Design the seat between a round hoop and the post of a garden cart. The hoop is a steel band, 45 mm high, with an outside radius of 126 mm. The post is a tube that runs parallel to the hoop's axis, just behind the band. One seat must serve two places: a 22 mm tube at the lower hoop and a 25 mm tube at the upper one.

A single M6 screw passes from inside the hoop, at the band's mid-height, through your part and the tube to a hand knob. Its 6.4 mm square neck stands about 1 mm out of the back of the band. The lower hoop carries 150 N at its centre: 120 N in a bin and 30 N in a tool belt that hangs from the bin. Neither hoop may turn about its screw. The seat will be permanently joined to the hoop before coating. Yearly need: 40,000.

One screw can't stop a hoop from turning, so the seat has to grip the tube's sides. It is a 2 mm strip of S355, 40 mm wide, pressed and folded, then welded to the hoop.

Two 45 degree flanks form a V. The 22 mm tube touches the flat seat and both flanks; the 25 mm tube rides on the flanks alone, 0.6 mm clear of the seat. From the ridges, wings run down to 12 mm lands that lie along the band about 19 degrees to either side, where they are welded.

The 9.5 mm hole clears the neck's corners, which measure 9.1 mm across. It runs into the bends, so it is drilled after folding. It sits 2.5 mm above the strip's middle, which puts the strip's lower edge level with the band's. The load presses there, so the screw works on a 22.5 mm lever: 150 N x 128 mm / 22.5 mm = 850 N.

The model, in OpenSCAD:

```openscad
// Saddle.

$fn = 96;

TUBE_D = 22;
HOOP_R = 126;
SADDLE_W = 40;
SADDLE_T = 2;
SADDLE_BEND = 3;
SADDLE_DROP = 2.5;
SADDLE_RIDGE = 8;
SADDLE_FLANK = 45;
SADDLE_WING = 30;
SADDLE_LAND = 12;
SADDLE_LAND_AT = 19;
SADDLE_HOLE = 9.5;  // clears the corners of a screw's neck

function along(angle) = [cos(angle), sin(angle)];
function normal(angle) = [-sin(angle), cos(angle)];
function reverse(list) = [for (i = [len(list) - 1 : -1 : 0]) list[i]];

// The corners of the seat and of the flank that touch a tube of diameter d; the hoop lies below y = 0.
function cradle(d) =
    let (seat = [(d + SADDLE_T) / 2 * tan(SADDLE_FLANK / 2), SADDLE_T / 2])
    [seat, seat + [SADDLE_RIDGE / tan(SADDLE_FLANK), SADDLE_RIDGE]];

// Half the middle of the strip: the seat, a flank, and a wing that runs down to a land on the hoop.
function saddle_corners() =
    let (
        touch = cradle(TUBE_D),
        seat = touch[0],
        ridge = touch[1],
        wing = along(-SADDLE_WING),
        land = along(-SADDLE_LAND_AT),
        out = normal(-SADDLE_LAND_AT),
        reach = (HOOP_R + seat.y - (ridge + [0, HOOP_R]) * out) / (wing * out),
        heel = ridge + wing * reach
    )
    [seat, ridge, heel, heel + land * SADDLE_LAND];

// The direction of each run of the strip, from the seat to the land.
runs = [0, SADDLE_FLANK, -SADDLE_WING, -SADDLE_LAND_AT];

// The bend at corner p of the middle, from direction a to direction b, on the side at the given offset.
function bend(p, a, b, offset) =
    let (
        m = normal(a),
        n = normal(b),
        radius = sign(b - a) * (SADDLE_BEND + SADDLE_T / 2),
        centre = p + (m + n) * (radius / (1 + m * n)),
        steps = ceil(abs(b - a) * $fn / 360)
    )
    [for (i = [0 : steps]) centre + (offset - radius) * normal(a + (b - a) * i / steps)];

// The points of one side of the strip, offset from its middle.
function strip_side(corners, offset) =
    let (last = len(corners) - 1)
    concat(
        [for (i = [0 : last - 1]) each bend(corners[i], runs[i], runs[i + 1], offset)],
        [corners[last] + offset * normal(runs[last])]
    );

half = saddle_corners();
width = SADDLE_W;
holes = [SADDLE_DROP];

top = strip_side(half, SADDLE_T / 2);
bottom = strip_side(half, -SADDLE_T / 2);
outline = concat(top, reverse(bottom));

module saddle() {
    linear_extrude(height = width, center = true)
        polygon(concat(outline, [for (p = reverse(outline)) [-p.x, p.y]]));
}

module screw_holes() {
    for (z = holes)
        translate([0, SADDLE_RIDGE, z])
            rotate([90, 0, 0])
                cylinder(d = SADDLE_HOLE, h = 2 * SADDLE_RIDGE);
}

difference() {
    saddle();
    screw_holes();
}
```
